In a slide scanner, a long shaft turns four worms that raise and lower stacks of slide magazines. Distances run from its driven end.

- A pinion with a 6 mm bore sits on the first 13 mm, held by a set screw.
- Flanged bronze bushes with 6 mm bores carry the shaft from 13 to 24 mm and from 316 to 327 mm. A shaft collar fills 327 to 335 mm.
- The worms have 6 mm bores and are centred at 60.5, 103.5, 236.5 and 279.5 mm. Each is held and timed by a 2 mm spring pin, at 46, 118, 222 and 294 mm. All four pins are parallel.
- Torque is 0.05 N·m at most, at 400 rpm. A loaded gear pushes its worm sideways with about 3.5 N; two neighbouring worms are loaded at once.
- Dry indoor air, no oiling after assembly.
- 240 a year.

The four worms must stay in step, so the cross holes matter more than strength. They are drilled 2 mm through in one jig, all in the same direction, at 46, 118, 222 and 294 mm, which places and times each worm. The pin also goes in when a worm sits half a turn out, and its gear is then off by half a tooth. So each hub needs a dot on the same side of its thread, and all four dots must face one way.

I take bright bar of stainless 303, which drills cleanly and doesn't rust in a dry bush. It is sawn to 336 mm, which covers the collar, and ground to 5.95 mm. That leaves 0.05 mm in the 6 mm bushes and lets the worms slide on from the end. Chamfers of 0.5 mm lead them in.

Twist over 294 mm is 50 × 294/(77,000 × 123) = 0.0016 rad. Bending counts for more: 3.5 N on each of two neighbouring worms bows the shaft by about 0.2 mm. Teeth with 2 mm of working depth accept that.

The model, in CadQuery:

```python
"""Lift shaft."""

import cadquery as cq

STACK_X = 88
END_X = 146
END_T = 10
WORM_LENGTH = 14
WORM_NECK = 4
HUB_LENGTH = 7
CROSS_PIN_D = 2
LIFT_PAIR = 21.5
LIFT_XS = [s * STACK_X + p * LIFT_PAIR for s in (-1, 1) for p in (-1, 1)]
SHAFT_D = 6
SHAFT_PLAY = 0.05
LIFT_SHAFT_LENGTH = 336
SHAFT_END_X = END_X + END_T + 14  # where a worm shaft's driven end stands

WORM_HUB_Z = -WORM_LENGTH / 2 - WORM_NECK
WORM_PIN_Z = WORM_HUB_Z - HUB_LENGTH / 2
LIFT_HUBS = (-1, 1, -1, 1)
length = LIFT_SHAFT_LENGTH
pins = [SHAFT_END_X - x + hub * WORM_PIN_Z for x, hub in zip(LIFT_XS, LIFT_HUBS)]

d = SHAFT_D - SHAFT_PLAY
shaft = cq.Workplane("XY").circle(d / 2).extrude(length).faces("<Z or >Z").chamfer(0.5)
pin_holes = (
    cq.Workplane("YZ")
    .pushPoints([(0, z) for z in pins])
    .circle(CROSS_PIN_D / 2)
    .extrude(SHAFT_D / 2, both=True)
)

result = shaft.cut(pin_holes)
```
